The camera head's rotation drive needs a rear housing that also clamps the head to its carrier. 150 a year.

Datum: the carrier's front face, on the head's axis; distances run backward. The carrier is 30 thick with a 54 mm bore. A 12 mm light bar with the same bore lies on its front face. From in front, a flanged housing enters both, and its flange bears on the bar. It has an M48 x 1 male thread from 8.2 to 14, and ahead of it an O-ring of 1.5 mm cord in a groove 47.7 across, at 3 to 5, which needs a 50 mm bore round it.

Behind it stand a 45 mm motor mount and a circuit board that ends at 74. A 5 mm lead leaves at the rear through an M16 x 1.5 gland that stands 21 out. A gas valve, M6 x 0.75 with 4 mm of thread, must point straight up at 44. When the lift folds, a floor lies 31 below the axis and a wall 113 back; the wall's top is 9 below the axis, so the lead passes over it. Inside is gas at 0.5 bar, outside up to 10 m of water.

Since it has to close, seal and clamp, I make the can the head's nut. It is turned from 6061 and anodised, 84 mm long.

The front, 53.94 mm across, slides into the carrier. A 58 mm collar behind it bears on the carrier's rear face and pulls the housing's flange home as the M48 x 1 thread tightens. The collar clears the folded floor by 2 mm. Ahead of the thread a smooth 50 mm bore squeezes the O-ring 23%.

The inside is 47 mm and reaches back to 75, just past the board. The wall there is 2.5 mm, ample for 1 bar. The 11 mm floor holds the gland's thread, and the gland ends at 107.

The valve needs more than 2.5 mm of wall, so it sits in the collar. A thread comes home at any angle, so the top is marked at a trial fit and the hole drilled afterwards. Can, housing, light bar and carrier then stay a set: with a pitch of 1 mm, a change of 0.1 mm in the thickness of bar or carrier turns the valve 36° off the top.

The model, in build123d:

```python
"""Motor can. It lies along Z from the brief's datum, with its rear toward -Z and the head's top toward -Y: the valve's hole, sunk from BACK, points up in the head."""

from functools import cache
from build123d import *

CARRIER_L = 30
BARREL_D = 54
CAN_END = -86
CAN_COLLAR_D, CAN_COLLAR_END, HEAD_VALVE_Y = 58, -54, -44
UP = (0, 0, 1)
RIGHT = (1, 0, 0)
AHEAD = (0, 1, 0)
BACK = (0, -1, 0)


def at(origin, way=UP, across=None):
    """The place of something whose Z axis points that way."""
    return Plane(origin=origin, z_dir=way, x_dir=across or (AHEAD if abs(way[0]) > 0.9 else RIGHT)).location


def section(*corners, plane=Plane.XZ):
    """A closed outline through (radius, z) corners; a third number chamfers that corner."""
    points = []
    for k, corner in enumerate(corners):
        here = Vector(*corner[:2])
        if len(corner) == 2:
            points.append(here)
        else:
            points += [here + (Vector(*near[:2]) - here).normalized() * corner[2] for near in (corners[k - 1], corners[(k + 1) % len(corners)])]
    return Face(Wire.make_polygon([plane.from_local_coords(p) for p in points]))


def sink(hole, way, mouths):
    """Cuts a hole at each point of a face that looks that way."""
    with Locations(*[at(mouth, way) for mouth in mouths]):
        add(hole, mode=Mode.SUBTRACT)


@cache
def hole_shape(*corners):
    return Solid.revolve(section((0, 0), *corners), 360, Axis.Z)


def counterbored(d, depth, head, head_depth):
    return hole_shape((head / 2, 0), (head / 2, -head_depth), (d / 2, -head_depth), (d / 2, -depth), (0, -depth))


# It is the head's nut and comes home at any angle: its top is marked at a trial fit in its own head, and the valve's hole is drilled there, clear of the bay's floor
with BuildPart() as can:
    seat, collar, floor, r = BARREL_D / 2 - 0.03, -CARRIER_L, CAN_END + 11, CAN_COLLAR_D / 2
    outside = [(15, CAN_END, 0.5), (26, floor - 1), (26, CAN_COLLAR_END), (r, CAN_COLLAR_END, 1), (r, collar), (seat, collar), (seat, -2, 0.4)]
    inside = [(25, -2, 0.5), (25, -7), (24, -7), (24, -15), (23.5, -15), (23.5, floor), (8, floor), (8, CAN_END)]  # M48 x 1 and M16 x 1.5
    revolve(section(*outside, *inside), Axis.Z)
    sink(counterbored(6, 7, 10, 1), BACK, [(0, -r, HEAD_VALVE_Y)])  # M6 x 0.75 for the head's fill valve

result = can.part
```
